The jaw is a bell crank: a piston rod pulls its inner end, and a finger sits on top. Origin at the pivot, x outward, z toward the fingertip.

It swings from -3 to +15 degrees on a 5 mm hardened pin, in a channel 12 wide whose floor is 6.5 below the pivot and which ends 8 outboard of it. The rod's head is a blade 3.8 thick with an open slot for a 4 mm pin, which must sit 32 inboard of the pivot. The finger's foot rests at z 16.5 from x -12 to 12. It has a 3.9 mm tenon across the middle, 1.3 high, M4 screws at x ±7 and a 6 mm centring sleeve at x -7. A switch cam may be fitted to the outer end on two 4.5 mm pegs, 10 apart at z 11.3.

Normally each jaw takes half of the piston's pull; if its finger touches first, it takes all 650 N. Chips and coolant get in. 800 a year.

The sides rub in the channel and the jaw turns on its pivot pin, while the 4 mm pin is pressed in. So the jaw is 16MnCr5, with the arm case hardened, sides and pin holes ground, and nickel plating over all. It is milled lying flat, since its outline is one profile.

It is 11.92 wide in the 12 mm channel. A 4 mm slot from below, up to z 7, forks it for the rod's blade. One pass of a disc cutter along the whole length makes it, and leaves two sides of about 4 mm. The solid block above joins them and has depth for the M4 threads.

Where the arm leaves that block it is about 10.9 high. With the full 650 N it bends there at 650 × 20/157 = 83 MPa. The 4 mm pin presses on the blade with 650/(4 × 3.8) = 43 MPa.

The top has a cross slot for the tenon and a seat for the sleeve. At the outer end, beyond the channel, a lug 16 wide and 3 thick carries the cam's seats.

CAD program (build123d, mm):

```python
"""Jaw."""

from dataclasses import dataclass
from math import radians, tan
from build123d import *

PITCH = {3: 0.5, 4: 0.7, 5: 0.8, 6: 1.0}
LEAD = 0.3  # lead-in at small seats
PRESS = 0.02  # a hole is that much under the pin that is pressed into it
SLEEVE_D = 6
SLEEVE_L = 3
CHANNEL_W = 12
PIVOT_D = 5
CRANK, CRANK_PIN_D, CRANK_R = 32, 4, 4  # the jaw's long arm
JAW_W, JAW_TOP, JAW_HALF, JAW_HEEL, JAW_HUB_R = CHANNEL_W - 0.08, 16.5, 12, -1, 5.5
JAW_NECK = 6  # under the fork's floor, which then runs out steeply and leaves no feather edge
FORK_W, FORK_TOP = 4, 7
LUG_W, LUG_T, LUG_HOLE_Y, LUG_HOLE_Z, LUG_HOLE = 16, 3, 5, 11.3, (4.5, 2.2)
TENON_W, TENON_H, FINGER_SCREW_X = 4, 1.3, 7
NX = (-1, 0, 0)
NY = (0, -1, 0)
NZ = (0, 0, -1)
BOTH = (1, -1)


@dataclass(frozen=True)
class Bore:
    """Equal holes: their mouths, their way into the metal, and the steps that they are cut in."""

    name: str
    spots: list
    along: tuple
    d: float  # of the drill; none for a counterbore or a chamfer alone
    deep: float  # of its full diameter
    point: int = 140
    tap: tuple = ()  # size, pitch, depth
    ream: tuple = ()  # diameter, depth
    seat: tuple = ()  # diameter and depth of a flat counterbore
    mouth: float = 0  # diameter of a 90 degree countersink or lead-in

    @property
    def tip(self):
        return self.deep + self.d / 2 * tan(radians(90 - self.point / 2))

    def solid(self):
        steps = [s for s in (self.seat, self.tap[::2], self.ream, (self.d, self.deep)) if s and s[0]]
        corners, z = [(0, 0)], 0
        if self.mouth:
            z = (self.mouth - (steps[0][0] if steps else 0)) / 2
            corners += [(self.mouth / 2, 0)]
        for d, depth in steps:
            if depth > z:
                corners += [(d / 2, z), (d / 2, depth)]
                z = depth
        corners += [(0, max(z, self.tip))]
        return Solid.revolve(Face(Wire.make_polygon([(r, 0, h) for r, h in corners])), 360, Axis.Z)


def tapped(name, spots, along, size, thread, pitch=None, deep=None, **more):
    pitch = pitch or PITCH[size]
    return Bore(name, spots, along, round(size - pitch, 2), deep or thread + 2 * pitch, tap=(size, pitch, thread), **more)


def reamed(name, spots, along, d, depth, **more):
    return Bore(name, spots, along, round(d - 0.2, 1), depth + 0.5, ream=(d, depth), mouth=round(d + 2 * LEAD, 1), **more)


def recess(name, spots, along, seat):
    return Bore(name, spots, along, 0, 0, seat=seat)


def sleeve_seat(spots, along):
    return reamed("sleeve seat", spots, along, SLEEVE_D, SLEEVE_L / 2 + 0.2, point=180)


def drill(bores):
    """Cuts a table of holes into the part that is being built."""
    for bore in bores:
        with Locations(*[Plane(spot, z_dir=bore.along) for spot in bore.spots]):
            add(bore.solid(), mode=Mode.SUBTRACT)


def outline(*corners):
    """A face through corners (x, y) or (x, y, radius)."""
    area = sum(a[0] * b[1] - b[0] * a[1] for a, b in zip(corners, corners[1:] + corners[:1]))
    face = Face(Wire.make_polygon([c[:2] for c in (corners if area > 0 else corners[::-1])]))
    for x, y, radius in (c for c in corners if len(c) == 3):
        face = face.fillet_2d(radius, [face.vertices().sort_by_distance((x, y, 0))[0]])
    return face


FINGER_SCREWS = [s * FINGER_SCREW_X for s in BOTH]
JAW_PIN_HOLES = [
    reamed("pivot", [(0, JAW_W / 2, 0)], NY, PIVOT_D + 0.04, JAW_W + 0.5),
    reamed("crank pin", [(-CRANK, JAW_W / 2, 0)], NY, CRANK_PIN_D - PRESS, JAW_W + 0.5),
]
JAW_HOLES = [
    tapped("finger screws", [(x, 0, JAW_TOP) for x in FINGER_SCREWS], NZ, 4, JAW_TOP - FORK_TOP + 1.5),
    sleeve_seat([(-FINGER_SCREW_X, 0, JAW_TOP)], NZ),
    recess("seats for a switch cam", [(JAW_HALF, s * LUG_HOLE_Y, LUG_HOLE_Z) for s in BOTH], NX, LUG_HOLE),
]


def jaw_outline():
    nose = -CRANK - CRANK_R
    return outline((JAW_HALF, JAW_HEEL), (JAW_HALF, JAW_TOP), (-JAW_HALF, JAW_TOP), (-JAW_HALF, JAW_NECK, 3.5), (nose, CRANK_R, CRANK_R - 1),
                   (nose, -CRANK_R, CRANK_R - 1), (JAW_HUB_R / 2, -JAW_HUB_R, JAW_HUB_R), (JAW_HALF - LUG_T, JAW_HEEL, 3.5))


with BuildPart() as part:
    with BuildSketch(Plane.XZ):
        add(jaw_outline())
    extrude(amount=LUG_W / 2, both=True)
    with Locations([(JAW_HALF - LUG_T, s * (JAW_W + LUG_W) / 2, 0) for s in BOTH]):  # leaves the wide lug at its end
        Box(2 * CRANK, LUG_W, 4 * JAW_TOP, align=(Align.MAX, Align.CENTER, Align.CENTER), mode=Mode.SUBTRACT)
    with Locations((0, 0, FORK_TOP)):
        Box(4 * CRANK, FORK_W, 2 * JAW_TOP, align=(Align.CENTER, Align.CENTER, Align.MAX), mode=Mode.SUBTRACT)
    with Locations((0, 0, JAW_TOP)):
        Box(TENON_W, LUG_W, 2 * (TENON_H + 0.2), mode=Mode.SUBTRACT)
    drill(JAW_PIN_HOLES + JAW_HOLES)

result = part.part
```
